The pole stack and drive of a changeover switch sit on this carrier inside a cabinet at up to 40 °C; 1,500 a year. With places as x/y in mm from the shaft axis and z from the mounting plate, M5 screws hold it at -148/±48 and 90/±26, and at z 17 it takes the stack (M4, -148/±28.5 and -31/±28.5), the shaft's 8 mm rear bush, two M5 stop posts at 11.3/±43.1 (420 N by hand), two adjustable limit switches at -0.5/±30.3, an M5 lever post at 41/-40, and a spring anchor pushed with 206 N (M4, 58/±7). A 99.0 wide motor plate with the front bearing fits between its sides (M4, x 28 and 53, z 75), a hasp guide at the lower side (M4, x -9 and 5, z 62), with a switch whose two M2 screw tips stand 0.7 mm into that side and need clearance holes (x -6.25 and 3.25, z 86), and a cover 103.6 wide inside goes over them (M4, x 28, 53 and, above, -2; z 102).

One part should place the stack, the stops and the shaft's rear bush, so that their positions don't add up errors from several brackets. I fold it from a single laser-cut blank of 1.9 mm DC01, drilled and zinc plated.

Three folded feet hold the deck, with 15.1 mm free beneath it for nuts and screw heads. Around the drive the same sheet turns up into two walls that end at z 110 mm. They stand 99.3 mm apart inside and measure 103.1 mm outside. The motor plate thus slides in with 0.15 mm a side, and the cover goes over with 0.25 mm, which allows for coating and bending.

The limit switches are screwed through slots 2.2 mm wide and 4.2 mm long, so each can be set to trip just before its stop. The cover screws get clinch nuts in 5.4 mm holes, because 1.9 mm of sheet holds fewer than three turns of an M4 thread.

CAD program (build123d, mm):

```python
"""Chassis."""

from itertools import pairwise
from build123d import *

THIN = 1.21
THICK = 1.9
THICK_BEND = 1.9
CHASSIS_Z = 17
FEET = [(-148, -48), (-148, 48), (90, -26), (90, 26)]
SHELL_X = -89.5
TIE_X = 58.5
TIE_Y = 28.5
TIES = [(SHELL_X + x, y) for x in (-TIE_X, TIE_X) for y in (-TIE_Y, TIE_Y)]
THROW = 60
PRESS_FIT = 0.03
BOX_LEFT = -24
BOX_RIGHT = 78
BOX_HALF = 53
WALL_Y = BOX_HALF - THIN - 0.25  # cover, chassis and motor plate nest with room for paint and bending
GUIDE_Y = WALL_Y - 2 * THICK
COVER_SCREWS = [(x, 1, 102) for x in (-2, 28, 53)] + [(x, -1, 102) for x in (28, 53)]  # x, upper or lower wall, z
SHELF_SCREWS, GUIDE_SCREWS = [(x, side, 75) for side in (1, -1) for x in (28, 53)], [(x, -1, 62) for x in (-9, 5)]
JOURNAL_D = 6
ARM, ARM_LENGTH, STOP_D = 7.5, 43, 8.5
LIMIT_X, LIMIT_PITCH, LIMIT_FREE, LIMIT_PRESS, LIMIT_WIDTH, BUTTON_X, PAD = 26, 9.5, 8.9, 0.85, 6.4, -2.5, 1
PIVOT = (41, -40)
ANCHOR_SCREWS = [(58, -7), (58, 7)]
HASP_AT = (-4, -27)
FINGER_Z = 94
CLINCH_HOLE = {3: 4.2, 4: 5.4, 5: 6.4, 6: 8.7}
UP = (Align.CENTER, Align.CENTER, Align.MIN)
CUT = Mode.SUBTRACT


def rod(d, z0, z1, places=((0, 0),), mode=Mode.ADD):
    with Locations(*places), Locations((0, 0, z0)):
        Cylinder(d / 2, z1 - z0, align=UP, mode=mode)


def bore(d, z0, z1, places=((0, 0),)):
    rod(d, z0, z1, places, CUT)


def prism(sketch, z0, z1, plane=Plane.XY, **options):
    extrude(plane.offset(z0) * sketch, amount=z1 - z0, dir=plane.z_dir, **options)


def folded(path, gauge, radius):
    """The section of a sheet that is bent along this centre line."""
    points = [Vector(p) for p in path]
    ways = [(b - a).normalized() for a, b in pairwise(points)]
    lefts = [Vector(-w.Y, w.X) for w in (ways[0], *ways, ways[-1])]
    mitres = [(a + b) * (gauge / 2 / (1 + a.dot(b))) for a, b in pairwise(lefts)]
    with BuildSketch() as section:
        Polygon(*[p - m for p, m in zip(points, mitres)], *[p + m for p, m in zip(points, mitres)][::-1], align=None)
        for corner, mitre, (a, b) in zip(points[1:], mitres[1:], pairwise(ways)):
            inward = mitre if a.cross(b).Z > 0 else -mitre
            fillet(section.vertices().sort_by_distance(corner + inward)[0], radius)
            fillet(section.vertices().sort_by_distance(corner - inward)[0], radius + gauge)
    return section.sketch


def channel(half, face, ends, gauge, radius):
    """A U section by its outside: half its width, the level of its web's face, and where its two legs end."""
    x, web = half - gauge / 2, face + (gauge if ends[0] > face else -gauge) / 2
    return folded([(-x, ends[0]), (-x, web), (x, web), (x, ends[1])], gauge, radius)


LIMIT_SEATS = [Rot(0, 0, s * THROW) * Pos(LIMIT_X, s * (ARM + LIMIT_FREE - LIMIT_PRESS)) for s in (1, -1)]
STOPS = [tuple(Vector(ARM_LENGTH, s * (ARM + STOP_D / 2)).rotate(Axis.Z, s * THROW))[:2] for s in (1, -1)]
INTERLOCK = Pos(HASP_AT[0] - BUTTON_X, PAD + LIMIT_WIDTH / 2 - GUIDE_Y, FINGER_Z - LIMIT_FREE + LIMIT_PRESS) * Rot(90, 0, 0)
INTERLOCK_SCREWS = [(INTERLOCK.position.X + s * LIMIT_PITCH / 2, -1, INTERLOCK.position.Z) for s in (-1, 1)]


def wall_holes(d, holes):
    bore(d, GUIDE_Y - 1, BOX_HALF, [Pos(x, 0, z) * Rot(-90 * side, 0, 0) for x, side, z in holes])


(left, y), right, deck, under = FEET[1], FEET[-1][0], CHASSIS_Z - THICK / 2, CHASSIS_Z - THICK

def foot(screw):
    return [(screw - 10, deck), (screw - 10, THICK / 2), (screw + 7, THICK / 2)]

with BuildPart() as chassis:
    prism(folded([(left, deck), *foot(right)], THICK, THICK_BEND), -33, 33, Plane.XZ)
    prism(folded([(-a, z) for a, z in foot(y)[::-1]] + foot(y), THICK, THICK_BEND), left - 7, left + 11, Plane.YZ)
    prism(channel(WALL_Y, under, (110, 110), THICK, THICK_BEND), BOX_LEFT + 2, BOX_RIGHT - 2, Plane.YZ)
    bore(5.5, 0, THICK, FEET)
    for d, places in ((4.5, TIES + ANCHOR_SCREWS), (JOURNAL_D + 2 - PRESS_FIT, [(0, 0)]), (5.3, [*STOPS, PIVOT])):
        bore(d, under, CHASSIS_Z, places)
    with BuildSketch(Plane.XY.offset(under)), Locations(*LIMIT_SEATS), GridLocations(LIMIT_PITCH, 0, 2, 1):
        SlotCenterToCenter(2, 2.2, rotation=90)  # each limit switch is set to trip just before the stop
    extrude(amount=THICK, mode=CUT)
    wall_holes(CLINCH_HOLE[4], COVER_SCREWS)
    wall_holes(4.5, SHELF_SCREWS + GUIDE_SCREWS + INTERLOCK_SCREWS)

result = chassis.part
```
